Where a valve's 40 mm rod meets its drive screw, a 16 mm cross pin joins the two, and this part must support that pin outside the rod and carry the opening pointer. The pin's axis lies 18 mm from the rod's end; its 20 mm guiding end shoulders on a face 39 mm from the rod's axis, a 24 mm washer and nut pull on an equal face opposite, and the pointer, with an M6 tail 9 mm long and an 8 mm shoulder, stands square to the pin, seated 41 mm from the rod's axis and 9 mm from the pin toward the screw. It travels 100 mm inside a 172 mm bore, holds the rod against up to 95 N·m through a slot 114 mm out, and is made 20 times a year.

The slot reacts 95 N·m at 114 mm, so it pushes the pin's end sideways with 833 N, 75 mm outside the seating face. The pin needs a long, stiff hold there. A C45 disc of 84 mm diameter gives it 19 mm of steel on each side of the rod.

The disc is turned, bored 40 mm for the rod and cross-bored 16 mm. It is 36 mm wide with the pin in its middle, so it ends flush with the rod.

Two flats milled 78 mm apart make the seating faces. Each is 31 mm wide, enough for the 20 mm shoulder and the 24 mm washer. A 10 mm spot face, 1 mm deep in the rim, seats the pointer squarely over its M6 thread. The pin and its nut hold everything, so the disc needs no fixing of its own.

CAD program (OpenSCAD, mm):

```openscad
// Crosshead.

$fn = 192;

CROSSHEAD_D = 84;
CROSSHEAD_FLATS = 78;
CROSSHEAD_L = 36;
CROSSHEAD_CHAMFER = 3;
ROD_D = 40;
CROSS_PIN_D = 16;
POINTER_AT = 9;
POINTER_SEAT = 41;
POINTER_SEAT_D = 10;
POINTER_DEPTH = 11;
POINTER_THREAD = 6;
POINTER_PITCH = 1;
eps = 0.01;

// A cylinder about z, chamfered at both ends.
module turned(d, l, edge) {
    rotate_extrude()
        polygon([
            [0, -l / 2],
            [d / 2 - edge, -l / 2],
            [d / 2, -l / 2 + edge],
            [d / 2, l / 2 - edge],
            [d / 2 - edge, l / 2],
            [0, l / 2]
        ]);
}

module flats(across, l) {
    for (side = [-1, 1])
        translate([side * across * 3 / 4, 0, 0])
            cube([across / 2, 2 * across, l], center = true);
}

// Threads from z = 0 down by depth; the drill runs three pitches further.
module tapped(m, pitch, depth) {
    translate([0, 0, -depth])
        cylinder(d = m, h = depth + eps);
    translate([0, 0, -depth - 3 * pitch])
        cylinder(d = m - pitch, h = depth + 3 * pitch + eps);
}

difference() {
    turned(CROSSHEAD_D, CROSSHEAD_L, CROSSHEAD_CHAMFER);
    flats(CROSSHEAD_FLATS, 2 * CROSSHEAD_L);
    cylinder(d = ROD_D, h = 2 * CROSSHEAD_L, center = true);
    rotate([0, 90, 0])
        cylinder(d = CROSS_PIN_D, h = 2 * CROSSHEAD_D, center = true);
    translate([0, POINTER_SEAT, POINTER_AT])
        rotate([-90, 0, 0]) {
            cylinder(d = POINTER_SEAT_D, h = CROSSHEAD_D - POINTER_SEAT);
            tapped(POINTER_THREAD, POINTER_PITCH, POINTER_DEPTH);
        }
}
```
